For the litter bin of our sweeper, please design the side wall. A bin has two, a machine has two bins, so 800 a year.

Measure from the bin's lower front corner, in mm. The bin's floor, front wall and rear wall are one bent sheet, 430 long, 1.5 thick and with 2 inside bend radius; its front wall is 112 high and its rear wall 282. An inner ramp starts 92 back and 148 up and rises at 42 degrees to 277 up. Two carrying bars, 19 across, run from side to side at 337 up, 77 and 387 back.

Litter flies in over the front wall between 117 and 227 up. The bin slides out through a mouth 372 high. Full, it weighs 23 kg and one person carries it by the bars, so keep it light. The contents are wet and abrasive.

The wall holds the bent sheet, the ramp and both bars together, and it keeps flying litter in. Weight counts, because a person lifts the full bin. In 1.52 mm 5052 aluminium the wall weighs about 0.63 kg, and every extra millimetre would add 0.4 kg. This alloy welds well and does not rust in wet litter.

It is a flat laser-cut sheet, 430 × 362 mm, without holes or bends. The height covers the bars, whose tops are at 346.5 mm, and passes the 372 mm mouth with 10 mm to spare. The lower corners have a 3.5 mm radius to match the outside of the bent sheet, so the weld follows one flush edge. The upper corners are rounded to 20 mm for the hands that reach for the bars.

Bars and ramp butt against the inner face and stiffen it. The plain outline serves left and right.

The part in build123d (millimetres):

```python
"""Bin side, drawn flat: x runs rearward and y up. The bin's lower front corner, from which the brief measures, is at x = 883, y = 168."""

from build123d import *

T15 = 1.52
T23 = 2.28
T3 = 3.04
T5 = 4.76
T6 = 6.35
BEND_R = {T15: 2, T23: 2.5, T3: 3.5, T5: 6, T6: 8}
BIN_YS = (883, 1313)
BIN_Z = 168
BIN_TOP = 530


def outline(points):
    """A sketch through (x, y) or (x, y, corner radius)."""
    turn = sum(a[0] * b[1] - a[1] * b[0] for a, b in zip(points, [*points[1:], points[0]]))
    with BuildSketch() as shape:
        Polygon(*[p[:2] for p in points][::1 if turn > 0 else -1], align=None)
        for x, y, r in (p for p in points if len(p) > 2):
            fillet(shape.vertices().sort_by_distance((x, y, 0))[0], r)
    return shape.sketch


with BuildPart() as plate:
    extrude(outline([*[(y, BIN_Z, BEND_R[T15] + T15) for y in BIN_YS], *[(y, BIN_TOP, 20) for y in BIN_YS[::-1]]]), amount=T15)

result = plate.part
```
